We need a thin toothed cup, 1,200 a year, that a cam bends oval by 0.28 mm at the mouth, up to 17,000 times a minute, while it carries 8.3 N m repeatedly and 17 N m at moments to an output hub. From the mouth inward, a flexible bearing of 26.8 mm outside diameter fills the first 4.5 mm, a fixed ring gear with 102 teeth and 28.66 mm over its tips reaches to 5 mm, the housing leaves 30.6 mm from there to 17 mm and 28.2 mm to the end, and the hub's face lies at 20 mm. That hub offers a 5.99 mm pilot, six M3 screws on an 11.6 mm circle at 0° and every 60°, and two 2 mm dowels on a 12.8 mm circle at 90° and 270°; the screws' heads sit on a 2 mm clamp plate inside the cup, which bears on its floor only within 15.6 mm; the ratio is 50:1, the cup must slide through the ring gear while round, and our finest stock hob is module 0.3 mm, 25°.

The cup has to be soft in bending and stiff in twist, so it is a thin tube with a thin diaphragm. Fifty to one against 102 teeth gives 100. The module 0.3 hob is shifted inward to a 28.2 mm pitch diameter, and the tips, at 28.6 mm, pass the ring.

The wall is 0.31 mm, about the least that our turning holds round a bore. At full lift it sees 3 × 206,000 × 0.28 × 0.31/(2 × 13.56²) = 146 MPa. The diaphragm is 0.23 mm and the boss only 16 mm across, which leaves it width to flex; a 0.8 mm fillet joins them.

I use 42CrMo4 bar tempered to 42 HRC beforehand, as such a wall would warp if hardened later. It is turned inside first, then outside over a plug, hobbed on a mandrel, shot-tumbled and polished. The teeth taper at both ends, because the bent cup is a cone.

CAD program (CadQuery, mm):

```python
"""Flexspline. The cup in its free, round state; fitted, the wave generator bends its mouth oval by 0.28 mm. z = 0 is the mouth."""

from math import acos, atan2, cos, degrees, pi, radians, sin, tan
import cadquery as cq

LEAD = 0.3  # lead-in chamfer
DOWEL_SLIP_D = 2.03
RATIO = 50
CUP_TEETH = 2 * RATIO
PITCH_D = 28.2
MODULE, PRESSURE_ANGLE = 0.3, 25
SHIFT = (PITCH_D / MODULE - CUP_TEETH) / 2
CUP_TIP_D, CUP_FORM_D, CUP_TIP_ROUND = 28.6, 27.84, 0.05  # the tumbler rounds the tips
CUP_L = 20
CUP_BORE, CUP_CORNER, CUP_LEAD = 26.8, 1, 0.15
CUP_WALL = 0.31
BAND_L, BAND_RUNOUT = 4.5, 2.5  # the tips fall away at both ends, since the bent cup is a cone
RELIEF_D, RELIEF_L = 28, 1
DIAPHRAGM_T, DIAPHRAGM_FILLET = 0.23, 0.8
CUP_BOSS_D, CUP_BOSS_T, CUP_HOLE = 16, 1.5, 6  # a small boss leaves the diaphragm wide enough to flex
CUP_WALL_D = CUP_BORE + 2 * CUP_WALL
CUP_PCD = 11.6
CUP_SCREW_HOLE = 3.2
CUP_SCREW_ANGLES = range(0, 360, 60)
CUP_DOWEL_PCD = 12.8
CUP_DOWEL_ANGLES = (90, 270)


def polar(d, angle):
    return d / 2 * cos(radians(angle)), d / 2 * sin(radians(angle))


def half_section(*corners):
    """The half section of a round piece, through corners given as (diameter, z)."""
    return cq.Workplane("XZ").polyline([(d / 2, z) for d, z in corners]).close()


def rim(part, d, z):
    """The round edge about the axis at this diameter and z."""
    return part.edges("%CIRCLE").filter(
        lambda e: abs(e.radius() - d / 2) < 1e-4 and (e.arcCenter() - cq.Vector(0, 0, z)).Length < 1e-4
    )


def cup_flank(d):
    """A point of the involute on the +y side of the cup's gap, when that lies on +x."""
    alpha = radians(PRESSURE_ANGLE)
    here = acos(MODULE * CUP_TEETH * cos(alpha) / d)
    half_tooth = (pi / 2 + 2 * SHIFT * tan(alpha)) / CUP_TEETH + tan(alpha) - alpha - tan(here) + here
    return polar(d, 180 / CUP_TEETH - degrees(half_tooth))


def arc_middle(center, start, end):
    return center + (start + end - center * 2).normalized() * (start - center).Length


def toothed(teeth, flank, form_d, tip_d, tip_round, first_gap=0):
    """The outline of a gear with full round roots and rounded tips."""
    side = [cq.Vector(*flank(d)) for d in (form_d, (form_d + tip_d) / 2, tip_d)]
    start = side[0]
    center = cq.Edge.makeThreePointArc(*side).arcCenter()
    radius = (start - center).Length

    # the tip round touches the flank and the tip circle from inside
    to_axis, to_center = tip_d / 2 - tip_round, radius - tip_round
    spread = acos((to_axis**2 + center.Length**2 - to_center**2) / (2 * to_axis * center.Length))
    round_center = cq.Vector(*polar(2 * to_axis, degrees(atan2(center.y, center.x) - spread)))
    flank_end = center + (round_center - center).normalized() * radius
    tip_start = round_center.normalized() * (tip_d / 2)

    # the root runs on from both flanks, about a point on the middle of the gap
    root_center = start + (start - center) * (start.y / (center.y - start.y))
    root = root_center - cq.Vector((start - root_center).Length, 0, 0)

    half = [
        start,
        arc_middle(center, start, flank_end),
        flank_end,
        arc_middle(round_center, flank_end, tip_start),
        tip_start,
    ]
    other_half = [cq.Vector(p.x, -p.y, 0) for p in reversed(half)]
    pitch = [*other_half, root, *half, cq.Vector(*polar(tip_d, 180 / teeth))]
    points = [
        polar(2 * p.Length, degrees(atan2(p.y, p.x)) + first_gap + 360 * k / teeth)
        for k in range(teeth)
        for p in pitch
    ]

    # ends and middles of the arcs take turns
    outline = cq.Workplane("XY").moveTo(*points[0])
    for middle, end in zip(points[1::2], points[2::2] + points[:1]):
        outline = outline.threePointArc(middle, end)
    return outline.close()


def cup_teeth():
    return toothed(CUP_TEETH, cup_flank, CUP_FORM_D, CUP_TIP_D, CUP_TIP_ROUND, 180 / CUP_TEETH)


floor = CUP_L - CUP_BOSS_T
back = floor + DIAPHRAGM_T
cup = half_section(
    (CUP_BORE, 0), (RELIEF_D, 0), (CUP_TIP_D, RELIEF_L), (CUP_TIP_D, BAND_L), (CUP_WALL_D, BAND_L + BAND_RUNOUT),
    (CUP_WALL_D, back), (CUP_BOSS_D, back), (CUP_BOSS_D, CUP_L), (CUP_HOLE, CUP_L), (CUP_HOLE, floor), (CUP_BORE, floor),
).revolve(360, (0, 0, 0), (0, 1, 0))
cup = rim(cup, CUP_WALL_D, back).fillet(CUP_CORNER + DIAPHRAGM_T)
cup = rim(cup, CUP_BORE, floor).fillet(CUP_CORNER)
cup = rim(cup, CUP_BOSS_D, back).fillet(DIAPHRAGM_FILLET)
cup = rim(cup, CUP_HOLE, CUP_L).chamfer(LEAD)
cup = rim(cup, CUP_BORE, 0).chamfer(CUP_LEAD)

screws = (
    cq.Workplane("XY")
    .pushPoints([polar(CUP_PCD, a) for a in CUP_SCREW_ANGLES])
    .circle(CUP_SCREW_HOLE / 2)
    .extrude(CUP_L + 1)
)
dowels = (
    cq.Workplane("XY")
    .pushPoints([polar(CUP_DOWEL_PCD, a) for a in CUP_DOWEL_ANGLES])
    .circle(DOWEL_SLIP_D / 2)
    .extrude(CUP_L + 1)
)
cup = cup.cut(screws).cut(dowels)
cup = cup.intersect(cup_teeth().extrude(CUP_L))

result = cup
```
